Seal the lid of a small plastic box that protects a circuit board from spray and washing water. The box's rim is flat, 184 x 84 mm outside with 8 mm corners, and 174 x 74 mm inside with 3 mm corners. The lid is a flat aluminium sheet, 2 mm thick. Six small screws hold it, all outside the rim, 78 mm apart along the two long sides. Hard stops round the screws hold the lid 2 mm above the rim.

The rim is printed and painted, so allow for some tenths of a millimetre of unevenness. The lid comes off now and then for service, and the seal should stay on the box. Dilute spray chemicals may reach it. We build five boxes a year.

With a fixed 2 mm gap, the free thickness is the main choice. I take 3 mm of closed-cell EPDM foam, squeezed by a third. That leaves 1 mm of give for an uneven rim and a lid that bows a little between screws. Solid rubber squeezed so far would lift a 2 mm lid; the foam, at roughly 50 kPa over its 2,530 mm², pushes with about 130 N, some 20 N a screw. Closed cells keep water from soaking through, and EPDM withstands dilute, water-based spray chemicals.

The ring follows the rim, 5 mm wide all round. It needs no holes, since the screws lie outside it. It is cut in one piece by laser, because a butt joint at a corner is where such seals leak, and five a year justify no cutting die. A self-adhesive back keeps it on the box when the lid comes off.

The model, in CadQuery:

```python
"""Box gasket."""

import cadquery as cq

BOX_L = 180
BOX_W = 80
BOX_WALL = 3
BOX_RIM = 2
BOX_GASKET_T = 3


def box_ring(out, thickness):
    """From the board box's inside to so far beyond its wall."""
    inside = (
        cq.Workplane("XY")
        .rect(BOX_L - 2 * BOX_WALL, BOX_W - 2 * BOX_WALL)
        .extrude(thickness)
        .edges("|Z")
        .fillet(6 - BOX_WALL)
    )
    return (
        cq.Workplane("XY")
        .rect(BOX_L + 2 * out, BOX_W + 2 * out)
        .extrude(thickness)
        .edges("|Z")
        .fillet(6 + out)
        .cut(inside)
    )


gasket = box_ring(BOX_RIM, BOX_GASKET_T)

result = gasket
```
